- Carries a frameless motor's rotor on a screw shaft, and passes a lock nut's preload to the shaft's bearings.
- Datum: shaft axis and the end face of the upper bearing's inner ring, 18.4 mm across; heights from there.
- Shaft: 12 mm, with a 4 x 4 x 20 mm key from 4 to 24. Its M12 x 1 thread starts at 28; the nut is 19 mm across flats and 8 mm high.
- Rotor: 52 mm bore, from 16 to 43, bonded on.
- Fixed parts round it: a floor with a 26 mm hole, up to 10; windings of 64.6 mm bore from 12 upward. An encoder ring at 50 turns with the shaft.
- Torque: 5 Nm at peak, reversing, at up to 4,200 rpm.
- Two a year.

Rotor and bearings want the same axis, so the 51.96 mm seat and the 12.02 mm bore are turned in one chucking. A 56 mm rim at the lower end sets the rotor's height. It clears the floor by 2 mm and the windings by 4.3 mm.

Below the rim a 20 mm neck goes through the floor's hole to the inner ring. The lock nut sits at 31, sunk in a 30 mm counterbore inside the rotor, so it takes no height of its own and the hub ends level with the rotor at 43.

The key decides the alloy. At 5 Nm it presses with about 830 N on 16 x 1.5 mm of the keyway's side, or 35 MPa, back and forth. 7075 stands that well and keeps the rotor's inertia low. The keyway runs from the neck's end into the counterbore, so it can be broached straight through.

The part in FreeCAD (millimetres):

```python
"""Knee hub. Carries the rotor on the screw, and passes the lock nut's preload to the bearings.

The datum, the end face of the upper bearing's inner ring, is at z = 4 here: take 4 off each z for the brief's heights.
"""

import FreeCAD as App
import Part
from FreeCAD import Vector

LEAD_IN = 0.5  # chamfer on shaft ends, spigots and seats
LIFT_BEARING = (12, 32, 10)
DRIVE_BOTTOM = -16
DRIVE_BEARING = LIFT_BEARING
CHAMBER_Z = 14
KNEE_STATOR_L = 23
KNEE_ROTOR_BORE = 52
KNEE_STATOR_Z = 22
BEARINGS_TOP = DRIVE_BOTTOM + 2 * DRIVE_BEARING[2]
KNEE_HUB_TOP = KNEE_STATOR_Z + KNEE_STATOR_L + 2
KNEE_NUT_SEAT = 35
KNEE_KEY = (4, 20)
KEYWAY_R = 7.8
KNEE_HUB_OUT = [(20, BEARINGS_TOP, CHAMBER_Z + 2), (56, CHAMBER_Z + 2, KNEE_STATOR_Z - 2), (KNEE_ROTOR_BORE - 0.04, KNEE_STATOR_Z - 2, KNEE_HUB_TOP)]
KNEE_HUB_IN = [(DRIVE_BEARING[0] + 0.02, BEARINGS_TOP, KNEE_NUT_SEAT), (30, KNEE_NUT_SEAT, KNEE_HUB_TOP)]


def contour(steps, inside=False):
    """Radius and height along the steps of a turned piece, with a lead-in on each edge that stands out."""
    side, points = -1 if inside else 1, []
    for k, (d, z0, z1) in enumerate(steps):
        for z, other, way in ((z0, k - 1, 1), (z1, k + 1, -1)):
            rise = side * (d - steps[other][0]) / 2 if 0 <= other < len(steps) else 9
            lead = LEAD_IN if rise >= 1 else 0
            points += [(d / 2 - side * lead, z), (d / 2, z + way * lead)][::way] if lead else [(d / 2, z)]
    return points


def half_section(outside, inside):
    """The half section of a turned piece."""
    points = [Vector(r, 0, z) for r, z in contour(outside) + contour(inside, True)[::-1]]
    return Part.Face(Part.makePolygon(points + points[:1]))


piece = half_section(KNEE_HUB_OUT, KNEE_HUB_IN).revolve(Vector(0, 0, 0), Vector(0, 0, 1), 360)
keyway = Part.makeBox(KEYWAY_R, KNEE_KEY[0], KNEE_NUT_SEAT - BEARINGS_TOP, Vector(0, -KNEE_KEY[0] / 2, BEARINGS_TOP))

result = piece.cut(keyway)
Part.show(result)
```
